- The lever joins a finger pointer outside a lens shutter to the iris inside, and must hold any setting by friction.
- Datum: optical axis, angles anticlockwise, iris fully open.
- It turns 60.7° clockwise about a fixed round aluminium boss of 19 mm radius and 1 mm height. A flat ring of 21 mm radius lies against the boss's end.
- Iris: two posts of 3 mm diameter at 23.3 mm radius, at 52 and 206.3°, each with an M1.6 thread in its end.
- Pointer: at 291°. Its socket is 2.7 x 1.0 mm and 2.3 mm deep, and opens at 30.15 mm radius.
- The case's skirt has an opening there that leaves 6.4 mm for the lever at each end of travel.
- Holding force wanted at the pointer, 33 mm from the axis: 0.5 to 3 N.
- Runs dry, and is blackened against reflections.
- Needed: 1,000 a year.

Friction could come from a separate spring, but the boss is only 1 mm high. So the lever is itself the spring: a slit ring, laser cut from 0.8 mm spring steel and blackened.

Its bore clears the boss by 0.3 mm, and three round pads touch it. One lies opposite the slit. The other two, near the slit's ends, are cut 0.2 mm too far in, so the jaws must spring open by that much. I estimate 2 N a jaw, to be tested. With the third pad's reaction that makes 7.8 N. Dry steel on aluminium has a friction coefficient of about 0.3 to 0.6; 7.8 × 0.3 × 19 / 33 gives 1.3 N at the pointer, and 7.8 × 0.6 × 19 / 33 gives 2.7 N, within the 0.5 to 3 N wanted. Pads cut 0.3 mm too far in would press with 3 N a jaw and need up to 4 N at the pointer, 1 N too much.

The ring tapers from 2.4 mm opposite the slit to about 1.4 mm toward it, to spread the bending. Two ears with 2 mm holes take the screws. When the jaws spring open by 0.2 mm, each ear moves out by about 0.1 mm and away from the slit by about 0.08 mm, which makes 0.13 mm in all. In a 1.8 mm hole an M1.6 screw would have only 0.1 mm of room; here it has 0.2 mm. The arm is 5 mm wide through the skirt and narrows to 2.4 mm for the pointer.

CAD program (CadQuery, mm):

```python
"""Aperture lever."""

from math import acos, atan2, cos, degrees, dist, radians, sin
import cadquery as cq

AXIS = (0, 0)


def at(r, angle, centre=AXIS):
    return centre[0] + r * cos(radians(angle)), centre[1] + r * sin(radians(angle))


def heading(a, b):
    return degrees(atan2(b[1] - a[1], b[0] - a[0]))


SHEET = 0.8
CLEAR = 2  # for M1.6 screws; the ears move about 0.13 mm as the ring springs open
CASE_R = 29.5
BOSS_R = 19
LEAVES = 7
STOP_A = 8.2
SCALE_START = 287.7
BEYOND = 0.4
WIDE_A = SCALE_START + BEYOND * STOP_A
IRIS_POST_R = 23.3
IRIS_POSTS = (52, 52 + 3 * 360 / LEAVES)
GRIP_ARM = 2.4
JAW_A, JAW_BITE = sum(IRIS_POSTS) / 2, 0.2  # the lever's ring is slit and springs onto the boss with about 2 N a jaw


def link(a, ra, b, rb):
    """Two discs joined by their tangents."""
    way, lean = heading(a, b), degrees(acos((ra - rb) / dist(a, b)))
    return (
        cq.Workplane("XY")
        .moveTo(*at(ra, way + lean, a))
        .threePointArc(at(ra, way + 180, a), at(ra, way - lean, a))
        .lineTo(*at(rb, way - lean, b))
        .threePointArc(at(rb, way, b), at(rb, way + lean, b))
        .close()
        .extrude(SHEET)
    )


def discs(d, *points):
    return cq.Workplane("XY").pushPoints(points).circle(d / 2).extrude(SHEET)


def strip(root, way, width, length):
    """A flat bar that ends at root and points along way."""
    return (
        cq.Workplane("XY")
        .center(*at(-length / 2, way, root))
        .transformed(rotate=(0, 0, way))
        .rect(length, width)
        .extrude(SHEET)
    )


lever = (
    cq.Workplane("XY")
    .moveTo(*at(0.5, JAW_A + 180))
    .circle(21.2)
    .extrude(SHEET)
    .union(strip(at(CASE_R + 0.2, WIDE_A), WIDE_A, 5, 10))
    .union(strip(at(32.2, WIDE_A), WIDE_A, GRIP_ARM, 3))
)
for a in IRIS_POSTS:
    lever = lever.union(link(at(19, a), 3, at(IRIS_POST_R, a), 1.8))
lever = lever.cut(discs(2 * BOSS_R + 0.6, AXIS))
for a, bite in (JAW_A - 20, JAW_BITE), (JAW_A + 20, JAW_BITE), (JAW_A + 180, 0):
    lever = lever.union(discs(1.8, at(BOSS_R + 0.9 - bite, a)))
lever = lever.cut(link(AXIS, 5, at(CASE_R, JAW_A), 5))
lever = lever.cut(discs(CLEAR, *[at(IRIS_POST_R, a) for a in IRIS_POSTS]))

result = lever
```
